- Holds the outer bearing of a drive wheel's axle in its plate, and covers the axle's end.
- Datum: the bearing's outer face, z outward.
- Bearing: 52 outside diameter; its outer ring must be clamped, and the inner one turns.
- Plate: steel, with a turned recess of 84 mm whose floor is level with the bearing's face, and four M5 threads on a 68 mm circle.
- On the axle's end turn a washer of 30 mm and a screw head; together they stand 18 mm out.
- That screw must come out with the cap in place. The hole for it is closed by a push-in plug made for 4 mm walls.
- Thrust: up to 5 kN outward when the wheel skids sideways.
- Splash water and grit near the floor.
- 200 a year.

The cap is round and small, so it is turned from 6061 bar. No tool is needed at this number, and anodising protects it from splash water.

The flange is 82 mm across, so it drops into the 84 mm recess. Its 46 mm bore laps the 52 mm outer ring by 3 mm all round and stays clear of the inner one.

Thrust bends the flange between ring and screws, a lever of 9.5 mm. At the foot of the cup, on a circle of 54 mm, 5000 x 9.5 x 6/(170 x 5.7²) = 52 MPa for 5.7 mm thickness, far below what this alloy bears. Each M5 screw carries 1.25 kN.

A flat flange would not surely clamp the ring: a bearing of this size may be up to 0.12 mm narrower than nominal, and then the flange would land on the recess's floor and leave the ring that much play. So the underside is turned back by 0.3 mm outside a circle of 51 mm, and a land from 47 to 51 mm bears on the ring alone. With the narrowest bearing, 0.18 mm is still free over the recess's floor. Tightened to 3 N m, the four screws press with about 12 kN, more than the thrust, and the flange, 5.7 mm thick outside the land, sees 12000 x 9.5 x 6/(170 x 5.7²) = 124 MPa, under half of this alloy's yield strength of 276 MPa.

The cup is 20 mm deep inside, 2 mm more than screw and washer. Its end wall is 4 mm thick for the plug, with a 32 mm hole. So the 30 mm washer comes out with the screw, and bearing and cap stay together on the plate.

The model, in build123d:

```python
"""Bearing cap."""

import math
from build123d import *

SUB = Mode.SUBTRACT
WAYS = {"+X": (1, 0, 0), "-X": (-1, 0, 0), "+Y": (0, 1, 0), "-Y": (0, -1, 0), "+Z": (0, 0, 1), "-Z": (0, 0, -1)}
CLEAR = {3: 3.4, 4: 4.5, 5: 5.5, 6: 6.6, 8: 9, 10: 11, 12: 13.5}  # ISO 273 clearance holes


def sin(a):
    return math.sin(math.radians(a))


def cos(a):
    return math.cos(math.radians(a))


def polar(r, a, centre=(0, 0)):
    return centre[0] + r * cos(a), centre[1] + r * sin(a)


CAP_SCREWS, CAP_HOLE, CAP_T = [polar(34, a) for a in (45, 135, 225, 315)], 32, 4  # the axle's screw and washer pass the hole


def outline(*corners):
    """A face through corners (x, y), or (x, y, radius) where they are rounded."""
    points, runs = [Vector(*c[:2]) for c in corners], []
    for k, (p, c) in enumerate(zip(points, corners)):
        if len(c) < 3 or not c[2]:
            runs.append((p, None, p))
            continue
        u, v = (points[k - 1] - p).normalized(), (points[(k + 1) % len(points)] - p).normalized()
        half = math.acos(u.dot(v)) / 2
        runs.append((p + u * (c[2] / math.tan(half)), p + (u + v).normalized() * (c[2] / math.sin(half) - c[2]), p + v * (c[2] / math.tan(half))))
    edges = []
    for (a, mid, b), after in zip(runs, runs[1:] + runs[:1]):
        if mid is not None:
            edges.append(Edge.make_three_point_arc(a, mid, b))
        if (after[0] - b).length > 1e-6:
            edges.append(Edge.make_line(b, after[0]))
    face = Face(Wire(edges))
    return face if face.normal_at().Z > 0 else -face


def along(way, *point, x=None):
    """The place at that point whose z runs that way."""
    z = Vector(WAYS[way]) if isinstance(way, str) else Vector(way).normalized()
    across = Vector(WAYS[x]) if x else Vector(0, 1, 0) if abs(z.X) > 0.7 else Vector(1, 0, 0)
    return Location(Plane(point or (0, 0, 0), across - z * across.dot(z), z))


def pegs(d, length, way, *at, mode=Mode.ADD):
    """Round bosses on the open part, from each point that way."""
    with Locations(*[along(way, *p) for p in at]):
        Cylinder(d / 2, length, align=(Align.CENTER, Align.CENTER, Align.MIN), mode=mode)


def drill(d, depth, way, *at):
    pegs(d, depth, way, *at, mode=SUB)


def spin(*profile, mode=Mode.ADD):
    """Revolves corners (diameter, z) about z; a third number chamfers that corner."""
    points, corners = [Vector(p[0] / 2, p[1]) for p in profile], []
    for k, (p, given) in enumerate(zip(points, profile)):
        ends = [p + (q - p).normalized() * given[2] for q in (points[k - 1], points[(k + 1) % len(points)])] if len(given) > 2 else [p]
        corners += [(q.X, q.Y) for q in ends]
    revolve(Plane.XZ * outline(*corners), Axis.Z, mode=mode)


CAP_DEEP = 20
CAP_LAND, CAP_RELIEF = 51, 0.3  # the underside is turned back outside the land, which bears on the bearing's outer ring alone

with BuildPart() as cap:
    spin((46, 0, 0.5), (CAP_LAND, 0), (CAP_LAND, CAP_RELIEF), (82, CAP_RELIEF, 0.5), (82, 6, 0.5), (54, 6), (54, CAP_DEEP + CAP_T, 1.5), (CAP_HOLE, CAP_DEEP + CAP_T), (CAP_HOLE, CAP_DEEP), (46, CAP_DEEP))
    drill(CLEAR[5], 6, "+Z", *[(x, y, 0) for x, y in CAP_SCREWS])

result = cap.part
```
